- Needed: 200,000 a year, two in each floor robot.
- Job: the first reduction after a wheel's motor. It takes the motor's pinion and drives the next gear.
- Axial datum: the gearbox floor at 0; the cover's inner face is at 9.9 mm.
- Runs on a fixed steel pin of 2 mm.
- Motor pinion: brass, module 0.6, 12 teeth, 20 degrees, shifted out by 0.3 module. It lies 17.4 mm away, from 0.3 to 5.2 mm.
- Next gear: nylon, module 0.7, 48 teeth, shifted in by 0.3 module. It lies 21 mm away, from 5.4 to 9.4 mm.
- Speed about 1,180 rpm. With the wheel stalled, it passes up to 0.1 N m.
- Greased, closed box; 1,400 h of life.

The centre distances settle the teeth: 2 x 17.4/0.6 - 12 = 46 for the large rim, and 2 x 21/0.7 - 48 = 12 for the small one. Both are moulded as one piece, so no joint has to carry the torque.

Acetal runs well against brass and against nylon, where two gears of the same plastic would wear each other faster. At stall the small teeth carry 0.1/0.0042 = 24 N. Over 4 mm of width, with a form factor of 0.33, that is 26 MPa, well within acetal.

The large rim is 4.5 wide and cored from both sides to a 1.8 web, so no section is thick enough to sink and pull the teeth out of round. The small teeth run down onto that web. A 4.4 hub stands 0.1 short of floor and cover, and the 2.15 bore turns freely on the pin. The gate is on the hub's end, so the teeth fill evenly.

The model, in CadQuery:

```python
"""First gear. Its axis is z; the gearbox floor, the brief's 0, lies at z = 1.8 here, and the cover's inner face at 11.7."""

from math import acos, cos, pi, radians, sin, tan
import cadquery as cq

GEAR_BORE = 2.15
WHEEL_STAGES = ((0.6, 12, 46), (0.7, 12, 48), (0.8, 13, 46))  # module, driver's teeth, follower's teeth
ARM_W = 11.7
LOW_GEARS, HIGH_GEARS, CASE_T = (2.3, 6.8), (7.2, 11.2), 1.8


def teeth(stage, driver, z0, z1):
    """A 20 degree spur gear of a stage, one tooth on +x. Small drivers are shifted out, their followers in."""
    module, count, pressure = stage[0], stage[1 if driver else 2], radians(20)
    shift, backlash = (0.3 if stage[1] < 17 else 0) * (1 if driver else -1), 0.06 if driver else 0.16
    pitch = module * count / 2
    base, tip, root = pitch * cos(pressure), pitch + module * (1 + shift), pitch - module * (1.25 - shift)

    def involute(r):
        return tan(acos(base / max(r, base))) - acos(base / max(r, base))

    def flank(r, side, k):
        half = (pi / 2 + 2 * shift * tan(pressure) - backlash) / count + involute(pitch) - involute(r)
        angle = 2 * pi * k / count + side * half
        return r * cos(angle), r * sin(angle)

    start = base if base > root + 0.1 else root
    middle = (start + tip) / 2
    outline = cq.Workplane("XY", origin=(0, 0, z0)).moveTo(*flank(root, -1, 0))
    for k in range(count):
        if start > root:
            outline = outline.lineTo(*flank(start, -1, k))
        outline = (
            outline.threePointArc(flank(middle, -1, k), flank(tip, -1, k))
            .lineTo(*flank(tip, 1, k))
            .threePointArc(flank(middle, 1, k), flank(start, 1, k))
        )
        if start > root:
            outline = outline.lineTo(*flank(root, 1, k))
        if k < count - 1:
            outline = outline.lineTo(*flank(root, -1, k + 1))
    return outline.close().extrude(z1 - z0)


def gear_wheel(stage, z0, z1, hub_r):
    """A follower's toothed rim and its web, cored from both sides."""
    rim, depth = stage[0] * (stage[2] / 2 - 1.55) - 1.6, (z1 - z0 - 1.8) / 2
    wheel = teeth(stage, False, z0, z1)
    for face, way in ((z0, 1), (z1, -1)):
        core = (
            cq.Workplane("XZ")
            .polyline([(hub_r, face), (rim, face), (rim - 0.2, face + way * depth), (hub_r + 0.2, face + way * depth)])
            .close()
            .revolve(360, (0, 0, 0), (0, 1, 0))
        )
        wheel = wheel.cut(core)
    return wheel


pinion = teeth(WHEEL_STAGES[1], True, LOW_GEARS[1] - 1.5, HIGH_GEARS[1])
hub = cq.Workplane("XY", origin=(0, 0, CASE_T + 0.1)).circle(4.4 / 2).extrude(ARM_W - CASE_T - 0.2)
bore = cq.Workplane("XY").circle(GEAR_BORE / 2).extrude(ARM_W)

result = gear_wheel(WHEEL_STAGES[0], *LOW_GEARS, 3).union(pinion).union(hub).cut(bore)
```
